A robot tool opens flat cases by swinging one panel through 90°. This part is the moving face that pushes the panel and carries its suction cups. Positions are from the hinge's axis, with Z along the panel and Y along the hinge.

- Pushing face: 34 mm in front of the hinge's axis, smooth, anywhere between z = 45 and 205.
- Lever: its flat foot lies 4 mm behind the axis, 10 mm wide, with M5 threads at y = 0, z = 60 and 95.
- Six bellows cups, Ø40, at y = ±33 and z = 79, 125 and 171. Their G1/8 stems are clamped through a wall at the back, up to 3 mm thick. The cups must sink below the face when pressed.
- Hoses and fittings sit behind.
- Drive torque up to 8 N m; 0.4 kg at most, so that it swings gently.
- Only tens a year.

The part needs a smooth face in front, a wall for the cups behind and space between them. A rectangular tube gives all three. A 126 mm length of 152 × 38 × 3 extrusion in 6063 is sawn off and drilled, with no bending or welding, which suits tens a year.

The tube's 38 mm depth is exactly the distance from the lever's foot to the pushing face. Six Ø42 openings let the Ø40 cups sink in, so the face takes the push and not the rubber. That leaves 4 mm of metal between neighbouring openings. It is enough, as the drive gives only 8 / 0.125 = 64 N at the middle.

Ø10 holes behind take the stems. Two more Ø10 holes in the face let a key reach the M5 screws. The piece weighs about 0.3 kg.

The part in FreeCAD (millimetres):

```python
"""Wing. A short length of rectangular tube, drawn about the hinge in the folded position."""

import FreeCAD as App
import Part
from FreeCAD import Vector

CLEARANCE = {2.5: 2.9, 3: 3.4, 4: 4.5, 5: 5.5, 6: 6.6, 8: 9}
LEVER_SCREWS = (60, 95)
WING_X, WING_Z, WING_L, WING_T, WING_W, WING_WALL = -34, 49, 152, 38, 126, 3  # from the hinge
WING_CUPS_Z = (79, 125, 171)
WING_CUP_Y = 33
WING_CUP_HOLE = 42
WING_CUPS = [(y, z) for y in (WING_CUP_Y, -WING_CUP_Y) for z in WING_CUPS_Z]


def rounded_bar(inset, radius):
    bar = Part.makeBox(WING_T - 2 * inset, WING_W, WING_L - 2 * inset,
                       Vector(WING_X + inset, -WING_W / 2, WING_Z + inset))
    return bar.makeFillet(radius, [e for e in bar.Edges if e.BoundBox.YLength > WING_W / 2])


back = WING_X + WING_T
piece = rounded_bar(0, WING_WALL + 1).cut(rounded_bar(WING_WALL, 1))

levers = [(0, z) for z in LEVER_SCREWS]
holes = []
for x, d, spots in ((WING_X, WING_CUP_HOLE, WING_CUPS), (back, 10, WING_CUPS), (WING_X, 10, levers), (back, CLEARANCE[5], levers)):
    for y, z in spots:
        holes.append(Part.makeCylinder(d / 2, 2 * (WING_WALL + 1), Vector(x - WING_WALL - 1, y, z), Vector(1, 0, 0)))

result = piece.cut(holes)
Part.show(result)
```
